First gear on a small toy motor, 400,000 a year. The motor's shaft is 1.5 mm across, knurled to 1.65, and stands 4 mm out of the front face. A boss 4 mm across takes up the first 0.8 mm.

It drives a 36-tooth face gear at 3.6 to 1, module 0.4, 20 degrees. That gear's teeth lie across the motor's axis, between 2.55 and 3.5 mm from the motor's front face. Their roots are 2.62 mm from the shaft's centre and their tips 1.78 mm. The motor turns at 5,500 rpm and stalls at 0.9 mN m. The pinion must not slip or creep along the shaft, and it should be quiet, since the toy also has a microphone.

At 3.6 to 1 against 36 teeth this gear has ten, on a pitch diameter of 4 mm. So few teeth are cut away at the root, so I shift the profile outward by 0.3 of a module, which reduces the undercut. I also shorten the tips to 0.9 of a module. That gives 4.96 mm over the tips and leaves 0.14 mm to the face gear's roots.

Stalled, the motor puts 0.9/2 = 0.45 N on a tooth, which is nothing for acetal, and a plastic pair runs quieter than metal teeth would.

The bore is 1.45 mm, so it grips the plain shaft and the knurl bites in against slipping. Between bore and tooth root there is 0.9 mm of wall to take that press. The pinion is 2.7 mm long. Pushed flush with the shaft's end, it stays 0.5 mm off the boss and reaches past the face gear's teeth on both sides.

It is injection moulded, with a pin gate on one end face, clear of the tooth flanks.

The model, in build123d:

```python
"""Motor pinion. z = 0 is the end flush with the shaft's end, 4 mm out from the motor's front face; z runs toward the motor."""

import math
from build123d import *

SIDES = (-1, 1)  # the two flanks of a tooth
MODULE = 0.4
MOTOR_TEETH = 10
MOTOR_SHIFT = 0.3
ADDENDUM = 1.1
BACKLASH = 0.08
PRESSURE = math.radians(20)
MOTOR_SHAFT = (1.5, 4)
MOTOR_PINION_L = 2.7


def slope(angle):
    return math.tan(math.radians(angle))


def polar(r, angle):
    return r * math.cos(math.radians(angle)), r * math.sin(math.radians(angle))


def rod(start, end, d, angle=0.0):
    """A round post or hole, d across at its start and narrowing by angle."""
    line = Vector(end) - Vector(start)
    plane = Plane(start, z_dir=line)
    return Solid.make_cone(d / 2, d / 2 - line.length * slope(angle), line.length, plane) if angle else Solid.make_cylinder(d / 2, line.length, plane)


def half_tooth(teeth, shift, r):
    """Half the angle, in radians, that an involute tooth takes at radius r."""
    there = math.acos(min(MODULE * teeth / 2 * math.cos(PRESSURE) / r, 1))
    return (math.pi / 2 + 2 * shift * math.tan(PRESSURE) - BACKLASH / 2 / MODULE) / teeth + math.tan(PRESSURE) - PRESSURE - math.tan(there) + there


def teeth_outline(teeth, shift, z, first, addendum=ADDENDUM):
    """A spur gear's section at z, with a tooth at the angle first."""
    pitch = MODULE * teeth / 2
    root, tip = pitch - MODULE * (1.25 - shift), pitch + MODULE * (addendum + shift)
    foot = max(root, pitch * math.cos(PRESSURE))
    point = lambda k, side, r: (*polar(r, first + k * 360 / teeth + side * math.degrees(half_tooth(teeth, shift, r))), z)
    edges = []
    for k in range(teeth):
        for side in SIDES:
            edges.append(Edge.make_three_point_arc(*(point(k, side, r) for r in (foot, 0.55 * foot + 0.45 * tip, tip))))
            if foot > root:
                edges.append(Edge.make_line(point(k, side, root), point(k, side, foot)))
        edges += [Edge.make_line(point(k, -1, tip), point(k, 1, tip)), Edge.make_line(point(k, 1, root), point(k + 1, -1, root))]
    return Face(Wire(edges))


UP = (0, 0, 1)

with BuildPart() as pinion:
    extrude(teeth_outline(MOTOR_TEETH, MOTOR_SHIFT, 0, 0, 0.9), MOTOR_PINION_L, UP)
    add(rod((0, 0, 0), (0, 0, MOTOR_PINION_L), MOTOR_SHAFT[0] - 0.05), mode=Mode.SUBTRACT)

result = pinion.part
```
